Plate that holds six live bars in the rear wall of a 3200 A breaker's cell, 480 V, tested at 2200 V. One per lineup, 120 a year.

- Datum: centre of the lower middle bar; x sideways, z up.
- Bars are 20 × 100 mm on edge, at x = -200, 0 and 200. Lower ones, at z = 0, come from the front and press shoulders 110 mm high on the plate.
- Upper ones, at z = 150, come from the rear 8 mm high, then drop. A notch in their lower edge, 20.4 long and 8 deep, sits astride the plate.
- Steel wall behind: opening x ±245, z -85 to 235; M6 threads at x ±260, z -38 and 188, for posts that clamp the plate.
- A hood 550 mm wide lies on the plate's top edge at z = 246.
- Three current transformers, 1.1 kg each, take M6 screws from the front at z = 231, above each pole.
- Racking pushes with 0.8 kN per bar.

The plate has to insulate the bars from a steel wall and take the breaker's thrust. GPO-3 glass polyester does both, and it is routed from flat plate without a mould.

It is 550 × 338 × 20 mm. The thickness fills the upper bars' notches with 0.4 mm of play, so these bars can neither be pushed in nor drawn out. If all 4.8 kN acted midway across the 320 mm opening, 4800 × 320/4 = 384 N m would give 12 MPa through a row of windows.

Windows are 20.4 × 100.4 mm. The upper row is centred at z = 158, 8 mm above the bars, so a bar enters high and drops over the sill. A round cutter leaves no square corners, so 7 mm slots relieve them for the bars' edges.

The plate overlaps the steel all round, and the bars stay 35 mm from the opening's edge. Four 7 mm holes pass the posts' threads; three blind M6 holes take the transformers.

CAD program (FreeCAD, mm):

```python
"""Main stab insulator. Here z = 0 lies 70 mm above the brief's datum, and y = 0 is the rear face, which lies on the steel wall."""

import FreeCAD as App
import Part
from FreeCAD import Vector

M6 = 6
PITCH = 200
BAR = 20
BAR_H = 100
UPPER_STUD = 80
LOWER_STUD = -70
BLIND_TOP = 96
INSULATOR_T = 20
INSULATOR_SCREW_Z = 38
BAR_NOTCH = 8
RING_SCREW = 81


def block(x0, x1, y0, y1, z0, z1):
    return Part.makeBox(x1 - x0, y1 - y0, z1 - z0, Vector(x0, y0, z0))


def holes(a, b, d, spots):
    return [Part.makeCylinder(d / 2, b - a, Vector(x, a, z), Vector(0, 1, 0)) for x, z in spots]


def bar_windows(a, b, thickness, spots):
    """Routed windows for bars on edge, with relieved corners."""
    w = (thickness + 0.4) / 2
    h = (BAR_H + 0.4) / 2
    d = 7
    r = d / 2

    def line(p, q):
        return Part.LineSegment(Vector(p[0], a, p[1]), Vector(q[0], a, q[1])).toShape()

    def arc(p, q, s):
        return Part.Arc(Vector(p[0], a, p[1]), Vector(q[0], a, q[1]), Vector(s[0], a, s[1])).toShape()

    outline = Part.Wire([
        line((-w, h), (w, h)),
        arc((w, h), (w + r, h - r), (w, h - d)),
        line((w, h - d), (w, -h + d)),
        arc((w, -h + d), (w + r, -h + r), (w, -h)),
        line((w, -h), (-w, -h)),
        arc((-w, -h), (-w - r, -h + r), (-w, -h + d)),
        line((-w, -h + d), (-w, h - d)),
        arc((-w, h - d), (-w - r, h - r), (-w, h)),
    ])
    window = Part.Face(outline).extrude(Vector(0, b - a, 0))
    return [window.translated(Vector(x, 0, z)) for x, z in spots]


poles = (-PITCH, 0, PITCH)
lower = LOWER_STUD
screw_x = PITCH + 60
shutter_posts = [(x, z) for z in (UPPER_STUD + INSULATOR_SCREW_Z, LOWER_STUD - INSULATOR_SCREW_Z) for x in (-screw_x, screw_x)]

plate = block(-PITCH - 75, PITCH + 75, -INSULATOR_T, 0, LOWER_STUD - 92, UPPER_STUD + BLIND_TOP)
cuts = bar_windows(-INSULATOR_T, 0, BAR, [(x, z) for x in poles for z in (UPPER_STUD + BAR_NOTCH, lower)])
cuts += holes(-INSULATOR_T, 0, 7, shutter_posts)
cuts += holes(-INSULATOR_T, -5, M6, [(x, UPPER_STUD + RING_SCREW) for x in poles])  # for metering transformers
plate = plate.cut(cuts)

result = plate
Part.show(result)
```
